- Half of a two-finger pincer on a classroom arm. It has to hold a 20 g wooden block, 30 mm wide.
- Datum: the finger's own pivot, a 2 mm pin, 20.2 mm from the pincer's centreline; x points forwards with the pincer shut.
- A link pulls it shut by a second 2 mm pin, 13.3 mm from the pivot towards the centreline, with 5 N.
- It opens outwards by 40°.
- The grip should lie at least 55 mm ahead of the pivot, and the two fingers should just meet when shut.
- A 3 mm link lies directly above it and a spacer, 9 mm across, below.
- Nothing limits its width on the outside.
- Left and right should be one shape: 40,000 a year.

A bell crank is needed: a short arm inwards to the link and a long one forwards to the jaw. Cut from flat 3 mm plywood by laser, it has no upper or lower side, so the same piece turned over makes the other finger.

The flat of the jaw runs from about 57 to 67 mm ahead of the pivot, between rounded corners, and lies 20.1 mm inwards. Shut, the two faces are 0.2 mm apart. The link's 5 N on 13.3 mm gives 66 N mm, or about 1.1 N at the jaw. A 20 g block needs 0.33 N a side at a friction of 0.3.

Between pivot and jaw the finger bows outwards, which leaves a pocket for things deeper than the jaw face. At 40° the jaws stand more than 80 mm apart. The pivot has a 12 mm hub and the link arm is 9.6 mm wide, both with 2.2 mm holes.

CAD program (build123d, mm):

```python
"""Finger. Drawn shut, about its pivot; the other finger is the same piece turned over."""

from build123d import *

T = 3.0
CORNER, SMALL_CORNER = 2, 1
PIVOT_D = 2.2
FINGER_HUB_D = 12
FINGER_ARM = 13.3
BAR_W = 9.6
JAW, JAW_FROM, JAW_TO = 20.1, 56, 69.5  # the gripping face, across and along from the pivot
FINGER_OUTLINE = [(1, 5.5), (34, 19), (JAW_TO, -JAW), (JAW_FROM, -JAW), (30.5, 7), (4.8, -3), (0, -3)]


def holes(places, d=PIVOT_D):
    with Locations(*places):
        Circle(d / 2, mode=Mode.SUBTRACT)


def corners(sketch, points):
    return [sketch.vertices().sort_by_distance((*p, 0))[0] for p in points]


with BuildPart() as finger:
    with BuildSketch() as outline:
        Polygon(*reversed(FINGER_OUTLINE), align=None)
        fillet(corners(outline, [FINGER_OUTLINE[k] for k in (1, 3, 4)]), CORNER)
        fillet(corners(outline, [FINGER_OUTLINE[2]]), SMALL_CORNER)
        Circle(FINGER_HUB_D / 2)
        with Locations((0, -FINGER_ARM / 2)):
            SlotCenterToCenter(FINGER_ARM, BAR_W, rotation=90)
        holes([(0, 0), (0, -FINGER_ARM)])
    extrude(amount=T)

result = finger.part
```
